A robot's cable bundle, about 36 mm thick, rises through a fixed upright steel tube in the base and twists 180° each way as the robot turns; this part keeps it from chafing on the tube and on what turns above. The tube is 66.7 mm in bore, 75 mm outside and 266 mm long. Measured up from its top, a turning plate passes at 4 mm, from a radius of 31.5 mm outward, and a motor flange and its screws follow up to 60 mm, no closer to the axis than 27.5 mm; 1,500 are needed a year, indoors at 5 to 45 °C.

The bundle rubs and twists for the robot's whole life, so I want a slippery, tough plastic: acetal, turned from extruded tube. The bore is 47.6 mm, which leaves a 36 mm bundle room to twist.

The body is 66.2 mm outside, half a millimetre under the tube's bore, so it drops in by hand. It hangs by a lip 74 mm across and 3 mm high, which passes 1 mm below the turning plate. Nothing else has to hold it.

Above the lip a neck 52 mm across goes on to 72 mm, past the motor's flange and screws. At 26 mm radius it clears the flange by 1.5 mm, and its wall is still 2.2 mm. The lower mouth flares by 7 mm a side over 21 mm, to let the cables bend in. The upper one has only a 1 mm flare, since the neck's wall is thin. Straight cones of that size would meet the bore at an 18° edge and end in a sharp rim, and the bundle could chafe on either. So both flares leave the bore in a tangent arc, of 35 mm radius below and 5 mm above, and their rims are rounded by 2 mm and 1 mm.

The part in OpenSCAD (millimetres):

```openscad
// Tube liner.

$fn = 180;

LEAD = 0.5;  // lead-in chamfer

TUBE_D = 75;
TUBE_BORE = 66.675;
TUBE_Z = [82, 348];
LINER_BORE = 47.625;  // a plastic liner hangs in it by its lip
LINER_PLAY = 0.5;
LINER_LIP = 3;
LINER_NECK_D = 52;  // its neck leads the bundle past the J1 motor's plate, flange and screws
LINER_TOP = 420;

foot = TUBE_Z[0] + 1 - TUBE_Z[1];
top = LINER_TOP - TUBE_Z[1];

function unit(v) = v / norm(v);
function spot(corner) = [corner[0], corner[1]];

// The arc of radius r that rounds the corner at, between its neighbours before and after.
function bend(before, at, after, r, steps = 16) =
    let (
        back = unit(before - at),
        on = unit(after - at),
        half = acos(back * on) / 2,
        inward = unit(back + on),
        centre = at + inward * r / sin(half),
        middle = atan2(-inward[1], -inward[0]),
        sweep = sign(cross(on, back)) * (180 - 2 * half)
    )
    [for (i = [0 : steps])
        let (a = middle + sweep * (i / steps - 0.5))
        centre + r * [cos(a), sin(a)]];

// A polygon through corners [u, v], or [u, v, radius] where they are rounded.
module outline(corners) {
    n = len(corners);
    polygon([
        for (k = [0 : n - 1])
            let (c = corners[k])
            each len(c) > 2
                ? bend(spot(corners[(k + n - 1) % n]), spot(c), spot(corners[(k + 1) % n]), c[2])
                : [c]
    ]);
}

body_r = (TUBE_BORE - LINER_PLAY) / 2;
lip_r = (TUBE_D - 1) / 2;
neck_r = LINER_NECK_D / 2;
bore_r = LINER_BORE / 2;

// outside, from the foot up, with a lead-in on every standing edge
outside = [
    [body_r - LEAD, foot], [body_r, foot + LEAD],
    [body_r, 0],
    [lip_r - LEAD, 0], [lip_r, LEAD],
    [lip_r, LINER_LIP - LEAD], [lip_r - LEAD, LINER_LIP],
    [neck_r, LINER_LIP],
    [neck_r, top - LEAD], [neck_r - LEAD, top]
];

// bell mouths, from the upper rim to the lower: each leaves the bore in a tangent arc and ends in a rounded rim
mouths = [
    [bore_r + 1, top, 1],
    [bore_r, top - 1.8, 5],
    [bore_r, foot + 11, 35],
    [bore_r + 7, foot, 2]
];

module liner() {
    rotate_extrude()
        outline(concat(outside, mouths));
}

liner();
```
